A servo motor's frame needs a place for its rating and serial number.

- It goes on a painted aluminium cylinder of 63 mm radius, whose axis is the shaft line.
- The clear area is centred on the top. It is 45 mm wide round the curve, between two low fins, and runs from 11 to 67.5 mm behind the motor's mounting face.
- A pressed 3 mm pin sits in a hole through the frame 55 mm behind that face, 7.5 degrees from the top. Cover it, with 1.5 mm to spare all round.
- The frame gets hot, and is splashed with oil and water.
- 20,000 a year.

This is a plain rectangle, so the choices are the film, the size and the place. I use self-adhesive PET, 0.2 mm thick, which bends easily to a 63 mm radius and stands oil and water. It is cut from the roll with a steel-rule die.

It measures 34 mm round the curve and 21 mm along the shaft. The width leaves 5.5 mm to the limit on each side, so it can be laid by hand without riding up on a fin. Along the shaft it runs from 37.5 to 58.5 mm. The pin's hole ends at 56.5 mm, so 2 mm of film still sticks down behind it. Sideways the hole lies about 8 mm from the middle, well inside the edge.

The model, in FreeCAD:

```python
"""Label."""

import math
import FreeCAD as App
import Part
from FreeCAD import Vector

FRAME_R = 63
LABEL_W, LABEL_Z, LABEL_T = 34, (37.5, 58.5), 0.2


arc = math.degrees(LABEL_W / FRAME_R)
base = Vector(0, 0, LABEL_Z[0])
height = LABEL_Z[1] - LABEL_Z[0]

sector = Part.makeCylinder(FRAME_R + LABEL_T, height, base, Vector(0, 0, 1), arc)
sector.rotate(Vector(0, 0, 0), Vector(0, 0, 1), 90 - arc / 2)
label = sector.cut(Part.makeCylinder(FRAME_R, height, base))

result = label
Part.show(result)
```
